- Closes the outer end of a wheel bearing housing, carries the shaft seal and keeps the bearing in.
- Datum: the housing's end face, on the shaft's axis; sizes run outwards.
- The bearing's outer ring, diameter 47, ends flush with the datum.
- An 8 thick side plate lies on the housing, with a 47.3 hole.
- The shaft's seal land is 26 in diameter. Seal: 26 x 37 x 7.
- The housing has four M6 threads, 14 deep, on a 46 x 46 square; the side plate has clearance holes there.
- A sprocket turns from 14 outwards, so nothing may reach it, screw heads included.
- Side load from the tyre: up to 250 N on the bearing, outwards.
- Dusty floor air. 400 a year.

Between the side plate at 8 mm and the sprocket at 14 mm there are only 6 mm. The flange takes 5 of them and leaves a 1 mm gap. The screws are therefore countersunk.

The seal won't fit in 5 mm, so it goes inward. A 46.9 mm spigot passes through the side plate, and the seal sits in its 37 mm bore against a lip at the outer end. The lip's 28 mm hole clears the shaft by 1 mm all round.

The spigot ends 0.3 mm short of the bearing. That allows for the side plate's thickness tolerance, so the flange always seats on the plate.

The flange is 82 mm across, which leaves metal outside the countersinks. I turn it from C45, with spigot and seal seat in one chucking so that they run true, then drill and blacken it.

The part in build123d (millimetres):

```python
"""Dust cover."""

from functools import cache
from build123d import *

UP = (0, 0, 1)
RIGHT = (1, 0, 0)
AFT = (0, 1, 0)
SIDES = (1, -1)


def at(x, y, z, way=UP):
    """A place whose z points along way."""
    return Location(Plane((x, y, z), x_dir=AFT if way[0] else RIGHT, z_dir=way))


def corners(w, h, x=0, y=0):
    return [(x + i * w / 2, y + j * h / 2) for i in SIDES for j in SIDES]


def on(spots, z=0, way=UP):
    return [at(x, y, z, way) for x, y in spots]


CLEARANCE = {3: 3.4, 4: 4.5, 5: 5.5, 6: 6.6, 8: 9, 10: 11}
COUNTERSINK = {4: 9, 5: 11.3, 6: 13.5, 8: 18}
LEAD_IN = 0.5
BOX_T = 8
COVER_HOLES = (46, 46)
BEARING_OD = 47
COVER_D, COVER_T, END_FLOAT, SEAL = 82, 5, 0.3, (37, 7)
COLLAR_D = 26


def countersunk(places, m, depth, d=None):
    with Locations(*places):
        CounterSinkHole((d or CLEARANCE[m]) / 2, COUNTERSINK[m] / 2, depth, 90)


def rounded(points, radii):
    """A polygon with a radius at each corner; 0 leaves it sharp."""
    with BuildSketch() as sketch:
        Polygon(*points, align=None)
        for point, radius in zip(points, radii):
            if radius:
                fillet(sketch.vertices().sort_by_distance(point)[0], radius)
    return sketch.sketch


def turned(*points):
    """Revolves a half section, given as (diameter, z), about z."""
    revolve(Plane.XZ * rounded([(d / 2, z) for d, z in points], ()), Axis.Z)


@cache
def make_dust_cover():
    """Its spigot passes the side plate and keeps the outer bearing in, with end float for the plate's tolerance."""
    spigot, top = BEARING_OD - 0.1, BOX_T + COVER_T
    with BuildPart() as part:
        turned((SEAL[0] + 1, END_FLOAT), (spigot - 1, END_FLOAT), (spigot, END_FLOAT + LEAD_IN), (spigot, BOX_T), (COVER_D, BOX_T), (COVER_D, top), (COLLAR_D + 2, top),
               (COLLAR_D + 2, SEAL[1] + 2), (SEAL[0], SEAL[1] + 2), (SEAL[0], END_FLOAT + LEAD_IN))
        countersunk(on(corners(*COVER_HOLES), top), 6, COVER_T + 1)
    return part.part


result = make_dust_cover()
```
